A small block on our display pole is held by a single M4 screw and must not turn when knocked by hand. Give it something to bear against. The pole is a 76 mm square steel tube with 8 mm corner radii, welded to a foot plate and a head plate 767 apart, and painted afterwards. Measure from the foot plate's top and the centreline of the pole's left face. The block is 40 wide, 12 thick and covers 626 to 658. A rubber plug with a 38 mm flange sits on the centreline at 546. The rear half of the face is free. Ten a year.

A plain bar beside the block is enough: its edge lies along the block's rear edge and stops it turning. S235 welds to the pole and is painted with it, so sawing to length is the only work.

The bar lies from 20 to 30 off the centreline. At 20 it touches the block and clears the plug's flange by 1; at 30 the pole's corner radius begins, so all 10 of its width sits on flat metal. It is 12 deep, flush with the block.

It stands on the foot plate, which sets its height for welding without a jig. It goes on before the pole is welded to that plate, since the bead would hold it off the corner; the foot weld then runs round it. Further up, weld it along its rear edge only: a bead in front would foul the block and the plug's flange. To pass the block it must be longer than 658. At 744 it does so by 86, and ends 23 below the head plate, clear of that weld.

The part in FreeCAD (millimetres):

```python
"""Pole strip.

The finished solid has its origin under the middle of the strip's foot.
"""

import FreeCAD as App
import Part
from FreeCAD import Vector

POLE_STRIP = Vector(12, 10, 756 - 12)

result = Part.makeBox(POLE_STRIP.x, POLE_STRIP.y, POLE_STRIP.z,
                      Vector(-POLE_STRIP.x / 2, -POLE_STRIP.y / 2, 0))
Part.show(result)
```
